Please design the panel that closes one side of the drone's hub and carries the battery socket. Take the middle of its outer face as datum.

The hub has two level plates, with 58 mm between them and 64 mm over them. Their edges lie 4.3 mm (lower) and 5.4 mm (upper) behind the datum face. The upper edge carries a soft sealing strip, 2 mm thick, that the panel must squeeze. A 3.5 mm tapping screw comes through each plate at 48 mm left and right, 12 mm behind the face. The neighbouring walls leave an opening 156 mm wide.

The socket's body is 60 x 28 mm with 8 mm corners and comes through from inside. Its flange is 3 mm thick, faces outward 12 mm behind the datum, and takes 3.5 mm tapping screws 36 mm left and right. The battery plug is pushed in and pulled out by hand after every flight, outdoors. Two per aircraft, 200 a year.

At 200 a year, a panel with bosses in two directions doesn't repay a mould with slides, so it is sintered from PA12 powder, which also takes tapping screws well.

The panel is 4 mm thick, 64 high to cover both plate edges, and 155.6 wide for 0.2 mm of play a side. Its back then stands 1.4 mm from the upper plate's edge and squeezes the 2 mm seal by 30 %.

Two 11 mm columns stand between the plates at ±48, each joined to the panel by a web. Pilot holes of 2.8 mm, 12 deep in each end, take the plate screws. Columns and webs are 57.6 mm long, 0.2 mm short of the plate at each end: sintering strays by about 0.3 mm, and at the whole gap of 58 mm a long one would come to 58.3 mm and bind between the plates as the panel slides in. Now the longest comes to 57.9 mm and goes in; the screws then draw the plates onto them.

The socket opening has 0.3 mm of play all round. Beside it, two 9 mm bosses reach back to the flange. A pull on the plug presses the flange against them, so only the push of plugging in loads the screws. Their pilots stop 1.2 mm short of the outer face, so no water gets in there.

CAD program (build123d, mm):

```python
"""Side panel."""

from build123d import *

SIDES = (1, -1)
TAPPING_PILOT = 2.8
HUB_GAP, PLATE_T, WALL_T, PLATE_PLAY = 58, 3, 4, 0.3
HUB_IN = HUB_GAP / 2
HUB_OUT = HUB_IN + PLATE_T
PANEL_HALF, PANEL_PLAY = 78, 0.2
WALL_BOSS_D = 11
WALL_BOSS_IN = 12
WALL_BOSS_L = HUB_GAP - 2 * PANEL_PLAY  # so that a sintered panel slides in between the plates
PANEL_BOSS_X = 48
SOCKET_W = 60
SOCKET_H = 28
SOCKET_SCREW_X = 36
SOCKET_SEAT = -12
UP = (Align.CENTER, Align.CENTER, Align.MIN)
CUT = Mode.SUBTRACT


def rod(d, start, end, mode=Mode.ADD):
    """A round boss, or with CUT a hole, from point to point."""
    way = Vector(end) - Vector(start)
    with Locations(Plane(start, z_dir=way)):
        Cylinder(d / 2, way.length, align=UP, mode=mode)


def holes(d, spots, z0, z1):
    with Locations([(x, y, z0) for x, y in spots]):
        Cylinder(d / 2, z1 - z0, align=UP, mode=CUT)


def block(x0, x1, y0, y1, z0, z1, mode=Mode.ADD):
    with Locations(((x0 + x1) / 2, (y0 + y1) / 2, (z0 + z1) / 2)):
        Box(abs(x1 - x0), abs(y1 - y0), abs(z1 - z0), mode=mode)


def panel_blank():
    """A flat panel of the hub's wall, with two screw bosses that stand between the plates: its outer face lies on x = 0."""
    bosses = [(-WALL_BOSS_IN, s * PANEL_BOSS_X) for s in SIDES]
    with BuildPart() as panel:
        block(-WALL_T, 0, PANEL_PLAY - PANEL_HALF, PANEL_HALF - PANEL_PLAY, -HUB_OUT, HUB_OUT)
        with Locations(bosses):
            Cylinder(WALL_BOSS_D / 2, WALL_BOSS_L)
            Box(WALL_BOSS_IN - 2, WALL_BOSS_D - 3, WALL_BOSS_L, align=(Align.MIN, Align.CENTER, Align.CENTER))
        for s in SIDES:
            holes(TAPPING_PILOT, bosses, s * WALL_BOSS_L / 2 - 12, s * WALL_BOSS_L / 2 + 12)
    return panel.part


with BuildPart() as panel:
    add(panel_blank())
    with BuildSketch(Plane.YZ):
        RectangleRounded(SOCKET_W + 2 * PLATE_PLAY, SOCKET_H + 2 * PLATE_PLAY, 8)
    extrude(amount=-WALL_T, mode=CUT)
    for s in SIDES:
        rod(9, (SOCKET_SEAT, s * SOCKET_SCREW_X, 0), (-WALL_T, s * SOCKET_SCREW_X, 0))
        rod(TAPPING_PILOT, (SOCKET_SEAT, s * SOCKET_SCREW_X, 0), (-1.2, s * SOCKET_SCREW_X, 0), CUT)

result = panel.part
```
